Under the base plate of a camera pedestal, a carrier holds the power electronics and must come out to the rear for service; 80 are needed a year. From the column's axis (y to the rear) and the floor, the plate's underside is at z = 131, with M5 threads at x = ±135, y = 164 and 350. The rear panel's inner face is at y = 383.7, with 5.5 mm holes at x = ±95, z = 64; its sockets and earth stud reach inward above z = 75. Wheels sweep to within 136 mm of the centreline, up to z = 125, and nothing may hang below z = 28.

Four units weigh 2 kg together: 200 × 100 × 40 mm centred at (−15, 210), 99 × 82 × 30 at (62, 309), 45 × 58 × 40 at (−20, 300) and 60 × 70 × 25 at (−85, 305). Each has two M4 threads below, 10 mm in from its −x −y and +x +y corners. An earth point is needed.

Only 2 kg has to hang from the plate, so 1.52 mm galvanised sheet is enough; it is laser-cut and folded, and needs no paint where the earth stud is pressed in.

The section is a U, 250 mm wide outside, which leaves 11 mm to the wheels' sweep. Its floor is at z = 36. Two 17 mm flanges lie against the plate.

To come out as a drawer, the inner end has slots 6.6 mm wide, open to the front, which slide onto two shoulder screws that stay in the plate. Only the two outer screws, in 5.5 mm holes, have to come out, along with two of the panel's.

A lip 38 mm high stands behind the rear panel, with two 6.4 mm holes for clinch nuts, so the panel's lower screws need no loose nuts. The lip ends at z = 74, below the sockets and the panel's earth stud. The floor has a pair of 4.5 mm holes for each unit and a 5 mm hole for the earth stud.

CAD program (FreeCAD, mm):

```python
"""Power tray."""

import math

import FreeCAD as App
import Part
from FreeCAD import Vector

SKIRT_HALF = 386
SKIRT_T = 2.28
EDGE = SKIRT_HALF - SKIRT_T  # the rear panel's inner face
CHASSIS_Z0 = 131
TRAY_HALF, TRAY_FLANGE, TRAY_Y0, TRAY_Z, TRAY_T, TRAY_LIP, TRAY_SCREW_Y = 125, 17, 152, 36, 1.52, 38, (164, 350)
TRAY_SCREW_X = TRAY_HALF + 10
LIP_SCREW, LIP_SCREW_Z = 95, 64
UNITS = {"48 V supply": ((-15, 210), (200, 100, 40)), "24 V supply": ((62, 309), (99, 82, 30)),  # middle and size, in the power box
         "Contactor": ((-20, 300), (45, 58, 40)), "Network bridge": ((-85, 305), (60, 70, 25))}
EARTH_STUD = (105, 185)
CLINCH_HOLE = 6.4
X = Vector(1, 0, 0)
Y = Vector(0, 1, 0)
Z = Vector(0, 0, 1)


def outline(points):
    """A face through corners (point, r); r rounds that corner, 0 leaves it sharp. The last corner is sharp."""
    edges = []
    here = points[-1][0]
    for before, (p, r), after in zip([points[-1], *points], points, [*points[1:], points[0]]):
        if r:
            a, b = (before[0] - p).normalize(), (after[0] - p).normalize()
            half = a.getAngle(b) / 2
            start, end = p + a * (r / math.tan(half)), p + b * (r / math.tan(half))
            middle = p + (a + b).normalize() * (r / math.sin(half) - r)
            edges += [Part.LineSegment(here, start).toShape(), Part.Arc(start, middle, end).toShape()]
            here = end
        else:
            edges.append(Part.LineSegment(here, p).toShape())
            here = p
    return Part.Face(Part.Wire(edges))


def strip_section(p, t, r, normal):
    """The section of sheet t thick that lies left of the line through points p, seen against normal, bent with the inside radius r."""
    ways = [(b - a).normalize() for a, b in zip(p, p[1:])]
    left = [normal.cross(w) for w in ways]
    near, far = [(p[0], 0)], [(p[0] + left[0] * t, 0)]
    for k in range(1, len(p) - 1):
        turns_left = ways[k - 1].cross(ways[k]).dot(normal) > 0
        other = p[k] + (left[k - 1] + left[k]) * (t / (1 + left[k - 1].dot(left[k])))
        near.append((p[k], r + t if turns_left else r))
        far.append((other, r if turns_left else r + t))
    return outline([*near, (p[-1], 0), (p[-1] + left[-1] * t, 0), *far[::-1]])


def drilled(at, along, d, depth):
    """The tool for a hole that starts at a point."""
    return Part.makeCylinder(d / 2, depth + 2, at - along * 2, along)


def unit_screws(centre, size):
    """Where the two screws hold a boxed unit down."""
    return [Vector(centre[0] + s * (size[0] / 2 - 10), centre[1] + s * (size[1] / 2 - 10), 0) for s in (-1, 1)]


TRAY_SCREWS = [Vector(s * TRAY_SCREW_X, y, 0) for y in TRAY_SCREW_Y for s in (-1, 1)]


def tray_blank():
    """A drawer: a U with two flanges, and a lip behind the panel. Its inner end hangs by open slots on two shoulder screws."""
    wide = TRAY_HALF + TRAY_FLANGE
    under = CHASSIS_Z0 - TRAY_T
    line = [(-wide, under), (-TRAY_HALF, under), (-TRAY_HALF, TRAY_Z), (TRAY_HALF, TRAY_Z), (TRAY_HALF, under), (wide, under)]
    drawer = strip_section([Vector(x, TRAY_Y0, z) for x, z in line], TRAY_T, 2, -Y).extrude(Y * (EDGE - 8 - TRAY_Y0))
    line = [(EDGE - 8, TRAY_Z), (EDGE, TRAY_Z), (EDGE, TRAY_Z + TRAY_LIP)]
    lip_half = TRAY_HALF - 10
    lip = strip_section([Vector(-lip_half, y, z) for y, z in line], TRAY_T, 2, X).extrude(X * (2 * lip_half))
    blank = drawer.fuse(lip).removeSplitter()
    for d, places in ((6.6, TRAY_SCREWS[:2]), (5.5, TRAY_SCREWS[2:])):
        for p in places:
            blank = blank.cut(drilled(p + Z * CHASSIS_Z0, -Z, d, 3))
    for p in TRAY_SCREWS[:2]:
        blank = blank.cut(Part.makeBox(6.6, 20, 2 * TRAY_T, p + Vector(-6.6 / 2, -20, CHASSIS_Z0 - TRAY_T)))
    return blank


tray = tray_blank()
holes = [drilled(p + Z * TRAY_Z, Z, 4.5, 3) for unit in UNITS.values() for p in unit_screws(*unit)]
holes.append(drilled(Vector(*EARTH_STUD, TRAY_Z), Z, 5, 3))
holes += [drilled(Vector(s * LIP_SCREW, EDGE, LIP_SCREW_Z), -Y, CLINCH_HOLE, 3) for s in (-1, 1)]
for hole in holes:
    tray = tray.cut(hole)

result = tray.removeSplitter()
Part.show(result)
```
